Once a transformer's 3.9 t core and coils have been lowered onto pins in the tank, their top must be tied to the end walls from above, at four corners. At each corner an M12 bolt passes through the core's upper steel clamp; from that bolt, a lug on the wall has its M16 thread 68 mm toward the wall and 68 mm to the side, the wall itself is 100 mm away, and loose shims level the lug with the clamp. The core may settle several millimetres out of place, a 1 g jolt in transport puts 3870 × 9.81/(2 × 4 × cos 45°) = 6.7 kN along each tie, and it all stands in hot ester; 600 a year.

Nobody can place 3.9 t to the millimetre, so the tie has to find its lug. I make it a flat link with a round 13.5 mm hole at one end and a slot at the other. It swings about the M12 bolt, and the slot gives 8 mm each way along its length, so together they reach a lug that is off in either direction.

The holes are 96 mm apart, which is 68 mm both ways at 45°. At that angle each link resists movement both ways, though along the slot only by friction, still to be tested.

The link is laser-cut from 15 mm plate, 40 mm wide, and left bare under the fluid. Beside the 18 mm slot, (40 − 18) × 15 = 330 mm² remains, so 6.7 kN gives 20 MPa. Its ends are round: the far one clears the wall by 6 mm, while a square end of the same length would strike it with a corner.

The model, in OpenSCAD:

```openscad
// Core brace. Stays an upper clamp at 45 degrees to a lug on the end wall, and
// holds the core down on its pins. It swings about its bolt until the slot lies
// over the lug's hole.

$fn = 96;

CLEAR_12 = 13.5;
CLEAR_16 = 18;
TANK_L = 1550;
WALL = 15;
INNER_L = TANK_L - 2 * WALL;
LUG_BOLT_IN = 32;
CORE_BRACE = [40, 15];
BRACE_PLAY = 8;
ARM_Y = 660;

BRACE_RUN = INNER_L / 2 - LUG_BOLT_IN - ARM_Y;
reach = sqrt(2) * BRACE_RUN;

// A slot along x, its end arcs centred at x1 and x2.
module slot(x1, x2, across) {
    hull()
        for (x = [x1, x2])
            translate([x, 0])
                circle(d = across);
}

module brace() {
    linear_extrude(height = CORE_BRACE[1])
        difference() {
            slot(0, reach + BRACE_PLAY, CORE_BRACE[0]);
            slot(reach - BRACE_PLAY, reach + BRACE_PLAY, CLEAR_16);
            circle(d = CLEAR_12);
        }
}

brace();
```
